A bundle of cables 15 mm across runs down the middle of the robot's turn axis, through a reducer shaft that spins at about 2,000 rpm. We need a guard that keeps the two apart; 150 a year.

Take the hub's top face as zero. The guard stands on this face and turns slowly with the hub, through 330°. The hub is 5 mm thick here, with a 20 mm bore and two M3 threads 14.5 mm either side of the axis. A ring of screw heads leaves a free circle of 56 mm on the face.

The fast shaft has a 21 mm bore and runs from 10 to 58 mm below zero. The bundle, wrapped in PTFE, stays straight down to 118 mm below. It twists and rubs lightly, and no particles may be cut from it.

Only 3 mm on the radius separates the 15 mm bundle from the 21 mm shaft bore. I divide it into 1 mm of room round the bundle, a wall of about 1.5 mm, and a running gap of 0.5 mm.

Acetal suits this: it slides well against the PTFE wrap and turns cleanly from rod. The tube is 19.96 mm outside, so the hub's 20 mm bore centres it, and 17 mm inside. It reaches 63 mm down, 5 mm past the spinning shaft's end, so the bundle cannot touch the rim.

A flange 38 mm across and 3 mm thick takes the two screws and stays inside the free circle. The upper mouth has a 1 mm chamfer and the lower one 0.4 mm, so neither presents a sharp edge to the wrap.

The model, in FreeCAD:

```python
"""Cable tube. Keeps the harness off the reducer's fast hollow shaft"""

import math
import FreeCAD as App
import Part
from FreeCAD import Vector

TUBE_BORE = 17
THREADS = {2: (0.4, 2.4, 4.3), 3: (0.5, 3.4, 6.2), 4: (0.7, 4.5, 7.5), 5: (0.8, 5.5, 9.5), 6: (1.0, 6.6, 11), 8: (1.25, 9, 15)}
PLAY = 0.04
LEAD = 0.4  # lead-in chamfer


def polar(r, angle):
    return r * math.cos(math.radians(angle)), r * math.sin(math.radians(angle))


def circle_of(r, count, first=0):
    return [polar(r, first + k * 360 / count) for k in range(count)]


def above(points, z):
    """Places on a face that looks up."""
    return [Vector(x, y, z) for x, y in points]


TUBE_POINTS = circle_of(14.5, 2)


def turned(*corners):
    """A body of revolution from its section (diameter, z); a corner's third number is its chamfer."""
    points, section = [Vector(c[0] / 2, 0, c[1]) for c in corners], []
    for k, (point, corner) in enumerate(zip(points, corners)):
        neighbours = points[k - 1], points[(k + 1) % len(points)]
        section += [point + (n - point).normalize() * corner[2] for n in neighbours] if len(corner) > 2 else [point]
    face = Part.Face(Part.makePolygon(section + section[:1]))
    return face.revolve(Vector(0, 0, 0), Vector(0, 0, 1), 360)


def drill(body, places, d, depth):
    return body.cut([Part.makeCylinder(d / 2, depth, p, Vector(0, 0, -1)) for p in places])


def clear(body, places, m, depth):
    return drill(body, places, THREADS[m][1], depth)


part = turned((TUBE_BORE, -63, LEAD), (20 - PLAY, -63, LEAD), (20 - PLAY, 0), (38, 0), (38, 3, LEAD), (TUBE_BORE, 3, 1))
part = clear(part, above(TUBE_POINTS, 3), 3, 3)

result = part
Part.show(result)
```
